- Two of these, one at each end, let a crane lift a palletizer's floor beam before the column is on it.
- It is fixed flat to the outside of the beam's end plate, which is 360 mm wide and 8 mm thick. The plate's face is free for 70 mm below its top edge.
- A lifting ring of 20 mm round stock must go in by hand, without a shackle, and must not slip out under load.
- Load: beam with rails and drive, at most 376 kg, shared by two hooks on vertical slings from a spreader: 1.85 kN each.
- It stays on the machine afterwards, indoors.
- Yearly need: 120.

A flat hook needs no bending or machining, so it is laser-cut from 12 mm S235 and painted.

The throat is 32 mm wide for the 20 mm ring. Its mouth opens downward to one side and narrows to 23 mm. The ring goes in from below and rises into the throat, and the pull then holds it against the closed top.

The limb beside the throat is the weakest section, 27 x 12 mm. The load passes 29.5 mm from its middle: 1,850 x 29.5 / 1,458 = 37 MPa of bending, if the limb were straight. It curves round the throat, from 16 mm radius inside to 43 outside, and this raises the bending at its inner edge 1.45 times, to 54 MPa. With 6 MPa of tension that makes 60 MPa. Mild steel yields at 235, so a jerk that doubles the load is harmless.

Below the mouth the plate has its full width of 86 mm. This gives a long foot to weld to the end plate.

CAD program (CadQuery, mm):

```python
"""Lifting hook. The origin is the middle of its lower edge, 28 mm below the end plate's top edge; y points up."""

import cadquery as cq

HOOK_W = 86
HOOK_H = 110
HOOK_T = 12
HOOK_THROAT = 32
HOOK_MOUTH = [(-44, 34), (11, 99), (-12, 118), (-30, 86), (-44, 94)]


def make_lifting_hook():
    hook = cq.Workplane("XY").rect(HOOK_W, HOOK_H).extrude(HOOK_T).translate((0, HOOK_H / 2, 0))
    eye = cq.Workplane("XY").center(0, HOOK_H).circle(HOOK_W / 2).extrude(HOOK_T)
    throat = cq.Workplane("XY").center(0, HOOK_H).circle(HOOK_THROAT / 2).extrude(HOOK_T)
    mouth = cq.Workplane("XY").polyline(HOOK_MOUTH).close().extrude(HOOK_T)
    return hook.union(eye).cut(throat).cut(mouth)


result = make_lifting_hook()
```
